A potted speed controller on a drone's arm needs a lid against rain and knocks. It stands on a flat metal tray, 113 × 48 mm. The controller is 77 × 40 mm and 10.5 high, starting 15 mm from the tray's motor end. At the other end, cables come up through the tray and bend over into the controller, and need a little more height. Three motor wires, 3.3 mm thick and 3.6 apart, leave side by side at the motor end, 5 mm above the tray. M3 cap screws, 10 mm long, go down through lid and tray into the supports; they sit 8 and 99 mm from the motor end, 11 mm either side of the centre line. Propeller blades pass 36 mm above the tray. The lid comes off for field repairs. Yearly need: 1,800.

Since 1,800 a year repay a mould, the lid is injection moulded in 30 % glass-filled nylon, which is tough and stands the controller's warmth. The wall is 1.6 mm.

Its rim matches the tray. Sides that lean 8° release easily and still clear the controller's top edges. The main roof is 13 mm high, with 0.9 mm over the controller. A hump adds 4 mm above the rising cables. Five arched ribs stiffen the long flat roof; the highest point is 18 mm, half the height at which the blades pass.

The screws sit in tapered wells with 2.5 mm floors. An M3 × 10 then reaches through the 3 mm tray with 4.5 mm left for thread, and its head is sunk out of the way.

The wires leave through a notch 12.4 mm wide and 8 high. It is open at the rim, so the lid lifts off over connected wires and the mould needs no slide.

The part in FreeCAD (millimetres):

```python
"""Controller cover. x = 0 is on the motor's axis, 53 mm beyond the tray's motor end; z = 0 is the tray's top."""

import math
import FreeCAD as App
import Part
from FreeCAD import Vector

SIDES = (1, -1)
CLEAR = {3: 3.4, 4: 4.5, 5: 5.5}
TRAY_START = -166
TRAY_END = -53
TRAY_W = 48
BAND_X = -152
COVER_SCREW_X = -61
COVER_SCREW_Y = 11
COVER_H, COVER_WALL, COVER_DRAFT, COVER_ROUND, COVER_EDGE = 13, 1.6, 8, 5, 3.5
HUMP_X, HUMP_L, HUMP_W, HUMP_H, HUMP_DRAFT = -139, 42, 37, 4, 25
FIN_START, FIN_PEAK, FIN_END, FIN_H, FIN_T, FIN_PITCH, FINS = -120, -88, -66, 5, 1.4, 7, 5
WELL_D = 6.4
WELL_FLOOR = 2.5
PHASE_WAY_W = 12.4
PHASE_WAY_H = 8


def rectangle(centre, length, width, radius=0):
    """A level rectangular wire around centre, its corners rounded if there is a radius."""
    x, y = length / 2, width / 2
    if not radius:
        corners = [(-x, -y), (x, -y), (x, y), (-x, y), (-x, -y)]
        return Part.makePolygon([centre + Vector(px, py, 0) for px, py in corners])
    a, b = x - radius, y - radius
    up = Vector(0, 0, 1)

    def side(x1, y1, x2, y2):
        return Part.makeLine(centre + Vector(x1, y1, 0), centre + Vector(x2, y2, 0))

    def corner(px, py, start):
        return Part.makeCircle(radius, centre + Vector(px, py, 0), up, start, start + 90)

    return Part.Wire([
        side(x, -b, x, b), corner(a, b, 0),
        side(a, y, -a, y), corner(-a, b, 90),
        side(-x, b, -x, -b), corner(-a, -b, 180),
        side(-a, -y, a, -y), corner(a, -b, 270),
    ])


def tapered_block(centre, length, width, height, taper, radius=0):
    """A block standing on centre, its sides leaning inwards by taper degrees."""
    inset = height * math.tan(math.radians(taper))
    bottom = rectangle(centre, length, width, radius)
    top = rectangle(centre + Vector(0, 0, height), length - 2 * inset, width - 2 * inset,
                    radius - inset if radius else 0)
    return Part.makeLoft([bottom, top], True, True)


COVER_SCREWS = [(x, s * COVER_SCREW_Y) for x in (COVER_SCREW_X, BAND_X) for s in SIDES]


def cover_fins():
    """Arched ribs along the cover's top."""
    y = -TRAY_W / 2
    start = Vector(FIN_START - 1, y, COVER_H)
    peak = Vector(FIN_PEAK, y, COVER_H + FIN_H + 0.8)
    end = Vector(FIN_END - 1, y, COVER_H)
    radius = 30
    back = (start - peak).normalize()
    ahead = (end - peak).normalize()
    half = back.getAngle(ahead) / 2
    run = radius / math.tan(half)
    p1, p2 = peak + back * run, peak + ahead * run
    middle = peak + (back + ahead).normalize() * (radius / math.sin(half) - radius)
    arch = Part.Face(Part.Wire([
        Part.makeLine(start, p1),
        Part.Arc(p1, middle, p2).toShape(),
        Part.makeLine(p2, end),
        Part.makeLine(end, start),
    ])).extrude(Vector(0, TRAY_W, 0))

    fins = []
    for i in range(FINS):
        centre = Vector((FIN_START + FIN_END) / 2, (i - (FINS - 1) / 2) * FIN_PITCH, COVER_H)
        fin = tapered_block(centre, FIN_END - FIN_START, FIN_T, FIN_H + 1, 1)
        fins.extend(fin.common(arch).Solids)
    return fins


def cover_body(wall=0):
    """The controller's cover as a solid, from z = 0; with wall, the room inside. Both leave the four screw wells out."""
    height = COVER_H - wall
    body = tapered_block(Vector((TRAY_START + TRAY_END) / 2, 0, 0),
                         TRAY_END - TRAY_START - 2 * wall, TRAY_W - 2 * wall,
                         height, COVER_DRAFT, COVER_ROUND + 2 - wall)
    top_edges = [e for e in body.Edges if e.CenterOfMass.z > height - 0.01]
    body = body.makeFillet(COVER_EDGE - wall, top_edges)
    hump = tapered_block(Vector(HUMP_X, 0, height), HUMP_L - 1.3 * wall, HUMP_W - 1.3 * wall,
                         HUMP_H, HUMP_DRAFT, COVER_ROUND - 0.65 * wall)
    body = body.fuse(hump).removeSplitter()
    if not wall:
        body = body.fuse(cover_fins()).removeSplitter()
    top, grow = COVER_H + HUMP_H, math.tan(math.radians(1.5))
    r = WELL_D / 2 + 0.8 * wall
    wells = [Part.makeCone(r, r + top * grow, top, Vector(x, y, 0 if wall else WELL_FLOOR))
             for x, y in COVER_SCREWS]
    return body.cut(wells)


def cover_openings():
    """The screw holes, and the notch that lets the phase wires out to the motor."""
    openings = [Part.makeCylinder(CLEAR[3] / 2, WELL_FLOOR, Vector(x, y, 0)) for x, y in COVER_SCREWS]
    openings.append(tapered_block(Vector(TRAY_END - 1.5, 0, 0), 6, PHASE_WAY_W, PHASE_WAY_H, 3))
    return openings


cover = cover_body().cut(cover_body(COVER_WALL))
cover = cover.cut(cover_openings()).removeSplitter()

result = cover
Part.show(result)
```
